On the inner side of the thigh, a short upright links a free knee hinge to a cloth thigh strap. Measure up from the knee axis. At zero, a pin with a 6 mm pilot is drawn tight into the upright by a screw and washer on the leg side. On the other side a bronze flange, 16 mm across, turns against it. At 65 and 79 mm, two M3 screws clamp the strap to its leg-side face; they come from the leg side, and nothing may be fitted behind. The strap covers the leg from 39 to 93 mm, and the upright should not show above it. The hinge is free, so no drive torque gets in. Allow 200 N at the hinge, fore or aft, for a wearer who leans on an end stop. It lies between the knees, so keep it thin. Five a year.

The hinge's 200 N bends the bar edgewise: over 65 mm that is 13 N m at the lower strap screw, and 13,000 / 127 mm³ is 102 MPa, well within 6061-T6. So threads and the space between the knees set the thickness. Nuts aren't allowed behind, so the M3 screws need their thread in the bar itself, and 3 mm gives six turns. I cut it by laser from 3 mm 6061-T6, drill it in a jig so that the hinge hole and the strap's holes keep their distance, tap it and anodise it against sweat.

The bar is 16 mm wide. At the knee it swells to a round head of 20 mm, so that the 16 mm bronze flange always runs on a full face. The head blends into the bar with 10 mm fillets. The top ends at 90 mm with rounded corners, under the strap's edge.

CAD program (CadQuery, mm):

```python
"""Inner thigh bar."""

import cadquery as cq

INNER_LEVER = 3
INNER_WIDTH = 16
INNER_THIGH_TOP = 90
HINGE_HEAD = 10
HINGE_PILOT = 6
CUFF_SCREWS = (-7, 7)
WRAP_Z = 72


def bar_blank(width, low, high, thickness, head=None):
    """A bar with rounded corners, and with a round head (where, radius) if it ends at a joint."""
    blank = (
        cq.Workplane("XY", origin=(0, low, 0))
        .box(width, high - low, thickness, centered=(True, False, False))
        .edges("|Z")
        .fillet(3)
    )
    if head:
        where, radius = head
        blank = (
            blank.union(cq.Workplane("XY", origin=(0, where, 0)).circle(radius).extrude(thickness))
            .edges("|Z")
            .filter(lambda e: abs(abs(e.Center().x) - width / 2) < 0.01 and abs(e.Center().y - where) < radius)
            .fillet(10)
        )
    return blank


WRAP_SCREWS = [WRAP_Z + z for z in CUFF_SCREWS]

result = (
    bar_blank(INNER_WIDTH, 0, INNER_THIGH_TOP, INNER_LEVER, (0, HINGE_HEAD))
    .faces(">Z")
    .workplane(origin=(0, 0, INNER_LEVER))
    .hole(HINGE_PILOT)
    .pushPoints([(0, y) for y in WRAP_SCREWS])
    .hole(3)
)
```
